We need the work surface of a welding table, 300 a year. Measure from its centre, x lengthwise. It covers 20 x 8 squares of 100 mm and takes 16 mm system tooling: holes of 16.0 to 16.2 mm on a 100 mm grid, with bolts sold for 10 or 12 mm thickness. Small brackets need extra holes between those, and welders want to read positions off the surface.

It lies on tubes 25 mm wide, centred on x = ±975, y = ±375 and x = 0, and will be welded to them. M6 threads for ISO 10642 screws wait at x = 0, ±400 and ±800 on both long tubes, and at y = ±200 on both end tubes. Nothing may stand proud. Keep the point (-900, -300) solid for our name.

It carries 7850 N spread, catches spatter and returns the welding current. It may weigh 138 kg.

Twenty by eight squares make 2000 x 800 mm. In S355, 10 mm weighs 121 kg after the holes are cut; 12 mm would weigh 145 kg, over the limit. So it is 10 mm, for the shorter bolts.

One hole sits in each square and one on each crossing, except the seven crossings over the middle tube and the one kept for the name: 285 in all, at 16.15 mm. They are wider than the plate is thick, so the laser cuts them well. The 6.6 mm screw holes are not, so they are drilled, with 90° seats that sink the heads by 0.3 mm.

The laser also engraves the grid lines and a rule, 0.3 mm wide and deep. The rule's marks, every 5 mm, run between two rows of holes, so none is cut away. The top edge has a 1 mm chamfer for hands and sleeves. The face is oiled, since paint would burn and stop the current.

The model, in CadQuery:

```python
"""Top plate."""

import cadquery as cq

LENGTH, WIDTH, TOP_T, TOP_R, TOP_CHAMFER = 2000, 800, 10, 3, 1
GRID = 100
TOOL_HOLE = 16.15  # weld table system 16: 16 +0.2, laser cut; it takes the bolts sold for 10 mm tops
MARK_W, MARK_DEPTH = 0.3, 0.3
RULE_Y, TICK_PITCH, TICK_L, HALF_TICK_L = -326, 10, 8, 4
SCREW_INSET, SCREW_PITCH, SIDE_SCREWS, END_SCREWS = 25, 400, 5, 2
M6_CLEAR, M6_HEAD, HEAD_SUNK = 6.6, 13.44, 0.3  # seat for ISO 10642 M6
M6_SINK = M6_HEAD + 2 * HEAD_SUNK
RAIL_X, RAIL_Y = LENGTH / 2 - SCREW_INSET, WIDTH / 2 - SCREW_INSET


def row(count, pitch):
    """Evenly spaced places about zero."""
    return [(k - (count - 1) / 2) * pitch for k in range(count)]


LINES_X, LINES_Y = row(LENGTH // GRID - 1, GRID), row(WIDTH // GRID - 1, GRID)
TICKS, HALF_TICKS = row(LENGTH // TICK_PITCH - 1, TICK_PITCH), row(LENGTH // TICK_PITCH, TICK_PITCH)
TOOL_HOLES = [(x, y) for y in row(WIDTH // GRID, GRID) for x in row(LENGTH // GRID, GRID)]
TOOL_HOLES += [(x, y) for y in LINES_Y for x in LINES_X if x != 0][1:]
TOP_SCREWS = [(x, y) for y in (-RAIL_Y, RAIL_Y) for x in row(SIDE_SCREWS, SCREW_PITCH)]
TOP_SCREWS += [(x, y) for x in (-RAIL_X, RAIL_X) for y in row(END_SCREWS, SCREW_PITCH)]

top = (
    cq.Workplane("XY")
    .rect(LENGTH, WIDTH)
    .extrude(TOP_T)
    .edges("|Z")
    .fillet(TOP_R)
    .faces(">Z")
    .edges()
    .chamfer(TOP_CHAMFER)
    .faces(">Z")
    .workplane(origin=(0, 0, TOP_T))
    .pushPoints(TOOL_HOLES)
    .hole(TOOL_HOLE)
    # grid lines and the rule's ticks
    .pushPoints([(x, 0) for x in LINES_X])
    .rect(MARK_W, WIDTH)
    .cutBlind(-MARK_DEPTH)
    .pushPoints([(0, y) for y in LINES_Y])
    .rect(LENGTH, MARK_W)
    .cutBlind(-MARK_DEPTH)
    .pushPoints([(x, RULE_Y + TICK_L / 2) for x in TICKS if x not in LINES_X])
    .rect(MARK_W, TICK_L)
    .pushPoints([(x, RULE_Y + HALF_TICK_L / 2) for x in HALF_TICKS])
    .rect(MARK_W, HALF_TICK_L)
    .cutBlind(-MARK_DEPTH)
    .pushPoints(TOP_SCREWS)
    .cskHole(M6_CLEAR, M6_SINK, 90)
)

result = top
```
